We ship a vacuum pump closed and test it that way. Design the lid.

It lies on a steel ring, whose top face is the datum: 450 mm outside, 350 mm bore, with a 6 mm O-ring standing 1.5 mm proud in a groove from 380 to 396 mm diameter. Twelve M12 fasteners on a 420 mm circle, first at 15 degrees, pass through lid and ring.

Two water tubes cross the ring's bore. Their tops lie 7 mm below the datum at radius 170 mm, almost 8 mm at radius 161 mm and 16 mm at radius 115 mm.

The outside sees 1 bar, the inside high vacuum. One person lifts the lid off by hand, so it may weigh 12 kg at most, including a grip of about 0.2 kg that is welded on top. 120 a year.

Over a 350 mm opening, 1 bar would make a plain 3 mm plate, free to tilt at its edge, sag by more than its own thickness. So the disc keeps a 3 mm rim, 448 mm across, and gets a belly underneath: 7 mm total thickness at the bore, 14 mm inside radius 115 mm. Even a plate of 7 mm throughout would see only 77 MPa.

The belly slopes because of the water tubes. A straight plug 11 mm deep would hit them at the edge; the cone passes them with about 2 mm to spare. Its 348 mm shoulder drops into the bore with 1 mm all round, so the lid finds its place.

It weighs 10.3 kg. A flat 8 mm plate would weigh about the same and be strong enough, but it would be more flexible in the middle and wouldn't centre itself.

The blank is laser-cut and turned, which gives a smooth, flat face over the O-ring. The twelve holes are 14 mm.

The model, in FreeCAD:

```python
"""Blanking cover."""

from math import cos, radians, sin
import FreeCAD as App
import Part
from FreeCAD import Vector

EDGE = 1
INLET_D = 350
BOLT_R = 210
BOLT_HOLE = 14
BOLT_ANGLES = range(15, 360, 30)
COVER_D = 448
COVER_T = 3
SPIGOT_R, SPIGOT_H, BELLY_R, BELLY_H = INLET_D / 2 - 1, 4, 115, 11  # stiffens the cover against vacuum


def polar(r, angle, z=0):
    return Vector(r * cos(radians(angle)), r * sin(radians(angle)), z)


cover = Part.makeCylinder(COVER_D / 2, COVER_T)
cover = cover.makeChamfer(EDGE, [e for e in cover.Edges if e.CenterOfMass.z > COVER_T - 0.01])

spigot = Part.makeCylinder(SPIGOT_R, SPIGOT_H, Vector(0, 0, -SPIGOT_H))
belly = Part.makeCone(BELLY_R, SPIGOT_R, BELLY_H - SPIGOT_H, Vector(0, 0, -BELLY_H))
cover = cover.multiFuse([spigot, belly]).removeSplitter()

holes = [Part.makeCylinder(BOLT_HOLE / 2, COVER_T + 2, polar(BOLT_R, a, -1)) for a in BOLT_ANGLES]

result = cover.cut(Part.makeCompound(holes))
Part.show(result)
```
